- Closes the rear of a servo motor, houses its plugs and carries two cable connections.
- Datum: front face, on the motor's rear plate; z rearward, x to the cable side.
- The plate's spigot, 56.95 mm with O-ring, enters 6 mm. Two M4 × 40 screws at y = ±23 and a 4 mm dowel at radius 23.5, 70° from x, locate the cap; the dowel ends at z = 29.
- A fixed cover, 18.3 mm across, stands on the axis up to z = 26. Round it the plate's hub, 39 mm across, reaches z = 18.3, and the heads of its clamp screws z = 22.3.
- Loose inside: plug pairs 7 × 18 × 30 and 6 × 8.5 × 22, with slack leads, which screws and drivers must not touch.
- A 20-pole receptacle with an M32 × 1.5 thread, 16 mm long, seats at z = 110, facing rearward.
- A side box, 40 mm wide, from z = 27 to 97, rests at x = 27.5; four M3 screws enter 8 mm at y = ±16, z = 56 and 86.
- The power plug carries 340 V; the cap is earthed through its front face, and the side box and the receptacle's metal shell through the cap.
- Next motor 70 mm away; oil mist; 400 a year.

The leads need most of the room. A pocket 47 × 34 mm with round ends, 60 mm deep, holds the plugs and their slack. The M4 screws run beside it in closed 7.5 mm ways from the rear, with 2.3 mm of wall between. From z = 6 to 23 their shanks cross the open bore bare, so the leads must be laid clear there. The screws' holes open into the cap, so threadlocker goes under their heads, and on the receptacle's thread, to keep the oil mist out.

The cap is turned and milled from 70 mm aluminium bar; its round body is 61.5 mm across. That keeps the rear end light and gives a true 57 mm bore for the O-ring. A smaller boss, 37 mm across, carries the M32 thread.

A flat at x = 27.5 would be only 27.5 mm wide on the round body. A pad widens it to 40 mm, so the box is supported right under its screws at y = ±16. The dowel's hole is 4.03 mm, a sliding fit, which fixes the box's angle and lets the cap come off. The outside is painted, but the front face, the boss's rear face under the receptacle and the flat under the box stay bare, since the earth passes through them.

The model, in FreeCAD:

```python
"""Rear cap. The Z_ constants are stations along the whole machine; the cap's front face, at station 729, is z = 0 in the solid."""

import math
import FreeCAD as App
import Part
from FreeCAD import Vector

Z_CAP = 729
Z_CAP_END = 828
Z_BOSS_END = 839
Z_BOX = 756
Z_PAD = 776
Z_BOX_END = 826
EDGE = 0.4  # broken edges at the seams
LEAD = 0.5  # lead-in chamfers
PIN_D = 5
PIN_SLIP_D = 5.03
REAM_STOCK = 0.2
DOWEL_ROOM = 0.8
MOTOR_D = 61.5
CAP_SPIGOT_D, Z_PLATE_FACE = 57, 735
BOSS_D, CAP_EDGE = 37, 1.5
CAP_BORE, Z_CAP_STEP, Z_CAP_FLOOR = 34, 752, 821
CAP_POCKET_X, CAP_POCKET_L, Z_CAP_POCKET_END = -1.5, 47, 812  # room for the plugs and the slack of their leads
CAP_SCREW_R = 23
CAP_SCREW_HOLE = 4.5
CAP_SCREW_BORE = 7.5
Z_CAP_SCREW = 767
CAP_DOWEL_D, CAP_DOWEL_L, CAP_DOWEL_SUNK, CAP_DOWEL_R, CAP_DOWEL_ANGLE = 4, 30, 7, 23.5, 70
PAD_X = 27.5
BOX_W = 40
BOX_SCREW_Y = 16
Z_BOX_SCREWS = (785, 815)
BOX_THREAD_DEPTH = 9
MOTOR_RECEPTACLE = (35, 10, 32, 16, 20)


def polar(radius, angle):
    return radius * math.cos(math.radians(angle)), radius * math.sin(math.radians(angle))


CAP_SCREWS = [(0, CAP_SCREW_R), (0, -CAP_SCREW_R)]
CAP_DOWEL = polar(CAP_DOWEL_R, CAP_DOWEL_ANGLE)
BOX_SCREWS = [(side * BOX_SCREW_Y, z) for z in Z_BOX_SCREWS for side in (-1, 1)]


def step_chamfer(height):
    return LEAD if height >= 1.5 else 0.3 if height >= 0.8 else 0


def lands(origin, start, *steps, inside=False, ends=(LEAD, LEAD)):
    """Corners (r, z) of a turned face, with z counted from the station origin. Each step is (diameter, station at which it ends);
    a pair of diameters is a taper. Proud corners are chamfered, the two ends by ends."""
    sign, corners = -1 if inside else 1, []
    radii = [tuple(v / 2 for v in d) if isinstance(d, tuple) else (d / 2, d / 2) for d, _ in steps]
    for k, ((r0, r1), (_, end)) in enumerate(zip(radii, steps)):
        c0 = ends[0] if k == 0 else step_chamfer(sign * (r0 - radii[k - 1][1]))
        c1 = ends[1] if k == len(steps) - 1 else step_chamfer(sign * (r1 - radii[k + 1][0]))
        for r, z in ((r0 - sign * c0, start), (r0, start + c0), (r1, end - c1), (r1 - sign * c1, end)):
            if not corners or math.dist(corners[-1], (r, z - origin)) > 1e-6:
                corners.append((r, z - origin))
        start = end
    return corners


def half_section(outside, inside=None):
    corners = outside + (inside or [(0, outside[0][1]), (0, outside[-1][1])])[::-1]
    return Part.Face(Part.makePolygon([Vector(r, 0, z) for r, z in corners + corners[:1]]))


def turned(section):
    return section.revolve(Vector(0, 0, 0), Vector(0, 0, 1), 360)


def tap_drill(d):
    return {2.5: 2.05, 3: 2.5, 4: 3.3, 5: 4.2, 8: 6.8, 10: 8.5}[d]


def ream_drill(d):
    return round(d - REAM_STOCK, 1)


def drilled_depth(d, depth):
    """How deep the drill goes, from the face, for a thread or a reamed hole of that depth."""
    return depth + max(0.4 * d, 1.2)


def blind_hole(d, depth, drill):
    """Section of a tapped or reamed hole that goes down from z = 0, with the drilled hole and its point under it."""
    full = drilled_depth(d, depth)
    return half_section([(d / 2, 0), (d / 2, -depth), (drill / 2, -depth), (drill / 2, -full), (0, -full - 0.3 * drill)], [(0, 0)])


def blind_tool(d, depth, drill=None):
    return turned(blind_hole(d, depth, drill or tap_drill(d)))


def reamed_tool(d, depth):
    return blind_tool(d, depth, ream_drill(d))


def on_face(z, spots, down=False):
    """Places on a face square to the axis; down: the face looks forward."""
    return [App.Placement(Vector(x, y, z), App.Rotation(Vector(1, 0, 0), 180 * down)) for x, y in spots]


CAP_OUTSIDE = lands(Z_CAP, Z_CAP, (MOTOR_D, Z_CAP_END), ends=(EDGE, CAP_EDGE)) + lands(Z_CAP, Z_CAP_END, (BOSS_D, Z_BOSS_END), ends=(0, LEAD))
CAP_INSIDE = lands(Z_CAP, Z_CAP, (CAP_SPIGOT_D, Z_CAP_STEP), (CAP_BORE, Z_CAP_FLOOR), (MOTOR_RECEPTACLE[2], Z_BOSS_END), inside=True, ends=(LEAD, 0))
Z_FLAT = Z_BOX - 0.5
Z_CAP_DOWEL = Z_PLATE_FACE - CAP_DOWEL_SUNK
CAP_DOWEL_HOLE, CAP_DOWEL_DEPTH = CAP_DOWEL_D + PIN_SLIP_D - PIN_D, Z_CAP_DOWEL + CAP_DOWEL_L + DOWEL_ROOM - Z_CAP_STEP

cap = turned(half_section(CAP_OUTSIDE))
# pad for the box
pad = Part.makeBox(MOTOR_D / 2, BOX_W, Z_BOX_END - Z_PAD, Vector(0, -BOX_W / 2, Z_PAD - Z_CAP))
cap = cap.fuse(pad).removeSplitter()
cap = cap.cut(Part.makeBox(MOTOR_D, MOTOR_D, Z_BOSS_END - Z_FLAT, Vector(PAD_X, -MOTOR_D / 2, Z_FLAT - Z_CAP)))
cap = cap.cut(turned(half_section(CAP_INSIDE))).removeSplitter()

r = CAP_BORE / 2
x0, x1 = CAP_POCKET_X - CAP_POCKET_L / 2, CAP_POCKET_X + CAP_POCKET_L / 2
z = Z_CAP_STEP - Z_CAP
a, b = Vector(x0 + r, -r, z), Vector(x1 - r, -r, z)
c, d = Vector(x1 - r, r, z), Vector(x0 + r, r, z)
slot = Part.Wire([
    Part.LineSegment(a, b).toShape(),
    Part.Arc(b, Vector(x1, 0, z), c).toShape(),
    Part.LineSegment(c, d).toShape(),
    Part.Arc(d, Vector(x0, 0, z), a).toShape(),
])
cap = cap.cut(Part.Face(slot).extrude(Vector(0, 0, Z_CAP_POCKET_END - Z_CAP_STEP))).removeSplitter()

down = Vector(0, 0, -1)
screw_tool = Part.makeCylinder(CAP_SCREW_HOLE / 2, Z_CAP_END - Z_CAP_STEP, Vector(0, 0, 0), down).fuse(
    Part.makeCylinder(CAP_SCREW_BORE / 2, Z_CAP_END - Z_CAP_SCREW, Vector(0, 0, 0), down)
).removeSplitter()
for place in on_face(Z_CAP_END - Z_CAP, CAP_SCREWS):
    cap = cap.cut(screw_tool.transformed(place.toMatrix()))
for place in on_face(Z_CAP_STEP - Z_CAP, [CAP_DOWEL], down=True):
    cap = cap.cut(reamed_tool(CAP_DOWEL_HOLE, CAP_DOWEL_DEPTH).transformed(place.toMatrix()))
for y, z in BOX_SCREWS:
    place = App.Placement(Vector(PAD_X, y, z - Z_CAP), App.Rotation(Vector(0, 1, 0), 90))
    cap = cap.cut(blind_tool(3, BOX_THREAD_DEPTH).transformed(place.toMatrix()))

result = cap.removeSplitter()
Part.show(result)
```
